- Job: back the end of a thin flat cable so that it can be pushed into a locking socket.
- Cable: 0.1 mm thick and 9.5 mm wide, straight for its last 8 mm, with 0.5 mm radii at the tip's corners. Its contacts, 2.5 mm long, are on the other face.
- Socket: takes 0.30 mm, give or take 0.03 mm, and guides the cable by its edges.
- Behind the socket the cable must stay free to bend.
- It is placed by hand or in a simple nest, flush with the tip.
- 100,000 a year.

The socket's 0.30 mm less the cable's 0.1 mm leaves 0.2 mm for film and adhesive together: 0.175 mm, a stock thickness of PET film, and 0.025 mm of adhesive. A film of 0.2 mm with 0.05 mm of adhesive would make the end 0.35 mm thick, and the socket takes 0.33 mm at most. I take it black and self-adhesive, cut on a steel-rule die, which is cheap for a flat outline.

It is cut apart from the cable and stuck on afterwards, so it can't be expected to land exactly edge to edge. At 9.2 mm wide it stays 0.15 mm inside the cable on each side, and the socket still guides on the cable's own edges. The two corners at the tip have the cable's 0.5 mm radius; left square, they would stick out past its rounded corners.

A length of 6.5 mm backs the contacts with 4 mm to spare for fingers to push on. It ends within the straight stretch, so the bends beyond stay supple.

The model, in FreeCAD:

```python
"""Stiffener."""

import FreeCAD as App
import Part
from FreeCAD import Vector

TAB_R = 0.5
STIFFENER_L = 6.5
STIFFENER_T = 0.2  # film and adhesive together
STIFFENER_W = 9.2  # cut apart from the cable, it must not overhang the edges that the socket guides

plate = Part.makeBox(
    STIFFENER_W,
    STIFFENER_L,
    STIFFENER_T,
    Vector(-STIFFENER_W / 2, -STIFFENER_L / 2, 0),
)
corners = [
    e
    for e in plate.Edges
    if e.BoundBox.ZLength > STIFFENER_T / 2 and e.CenterOfMass.y > 0
]
result = plate.makeFillet(TAB_R, corners)

Part.show(result)
```
